- Sliding contact that joins two fixed copper tips in one pole of an isolator. Eight share 577 A, and 52.5 kA at the peak of a fault.
- The tips are 9.5 mm thick, with ends 24 mm apart. Four bridges lie side by side on each face, in a slider seat 19.4 mm wide.
- The slider carries them 28 mm sideways, off the tips' long edges and back. Those edges have 0.5 mm chamfers. Off the tips, a bridge drops 0.25 mm onto its seat and must climb back.
- Two M4 screws per pole, 9.7 mm apart, pass midway between the tips. Each has a 223 N spring and presses two bridges on each face.
- Steel arc plates leave 29 mm to each side of the screws along the bridge, and 14 mm above the tip's face.
- Greased; switched off load. 14,400 a year.

Four bridges in 19.4 mm leave 4.86 each. I make them 4.76 wide, so that each moves freely and finds its own seat on the tips.

At 52 mm long a bridge overlaps each tip by 14 mm. Two lie against one screw, so each has half of a 4.5 mm hole in its side. That notch is the narrowest place: 2.56 mm wide and 11.1 high, about 28 mm². With 577 / 8 = 72 A this gives 2.6 A/mm². The spring's 223 N is shared by two bridges with two contacts each, or 56 N a contact.

The bridge must climb 0.25 mm sideways onto the tip. Both lower edges therefore have a ramp 1.5 mm wide that rises 0.45, about 17 degrees. Having it on both edges lets the same piece lie on either side of the screw.

The ramps run the full length, so they are in the section of the copper strip. The shop saws, drills and silver-plates it.

CAD program (build123d, mm):

```python
"""Contact bridge. Two lie side by side with the screw in their notches. Fitted with contact grease on ramps and tips"""

import math
from build123d import *

CLEAR = {3: 3.4, 4: 4.5, 5: 5.5, 6: 6.6, 8: 9, 10: 11, 12: 13.5}  # clearance holes
BRIDGE_W, BRIDGE_L, BRIDGE_T, BRIDGE_RAMP = 4.76, 52, 11.112, (1.5, 0.45)  # eight bridges a pole: 6.6 kA each at the peak of 25 kA, on 56 N a contact
BRIDGE_GAP = 0.1
ADD, CUT = Mode.ADD, Mode.SUBTRACT
X, Y, Z = Vector(1, 0, 0), Vector(0, 1, 0), Vector(0, 0, 1)


def across(axis, at):
    """The sketch plane square to an axis; its coordinates are (y, z), (x, z) or (x, y)."""
    return {"X": Plane.YZ.offset(at), "Y": Plane.XZ.offset(-at), "Z": Plane.XY.offset(at)}[axis]


def push(sketch, axis, start, end, mode=ADD, taper=0):
    """Extrudes a sketch from start to end; a positive taper narrows it on the way."""
    way = {"X": X, "Y": Y, "Z": Z}[axis] * math.copysign(1, end - start)
    extrude([f if f.normal_at().dot(way) > 0 else -f for f in sketch.faces()], abs(end - start), dir=way, taper=taper, mode=mode)


def rounds(points, d, start, end, axis="Z", mode=ADD, taper=0):
    with BuildSketch(across(axis, start)) as circles:
        with Locations(*points):
            Circle(d / 2)
    push(circles.sketch, axis, start, end, mode, taper)


def holes(points, d, start, end, axis="Z", taper=0):
    rounds(points, d, start, end, axis, CUT, taper)


def outline(plane, corners):
    """A closed sketch through corners (u, v) or (u, v, radius)."""
    with BuildSketch(plane) as shape:
        Polygon(*[c[:2] for c in corners], align=None)
        for u, v, r in (c for c in corners if len(c) > 2):
            fillet(shape.vertices().sort_by_distance((u, v, 0))[0], r)
    return shape.sketch


def prism(corners, start, end, axis="Z", mode=ADD):
    push(outline(across(axis, start), corners), axis, start, end, mode)


O = [(0, 0)]


def bridge_section():
    """Beside the screw's axis; ramps of 17 degrees lift it onto the tips."""
    (run, rise), near, far = BRIDGE_RAMP, BRIDGE_GAP / 2, BRIDGE_GAP / 2 + BRIDGE_W
    return [(far - run, 0), (far, rise), (far, BRIDGE_T), (near, BRIDGE_T), (near, rise), (near + run, 0)]


with BuildPart() as bridge:
    prism(bridge_section(), -BRIDGE_L / 2, BRIDGE_L / 2, "Y")
    holes(O, CLEAR[4], 0, BRIDGE_T)

result = bridge.part
```
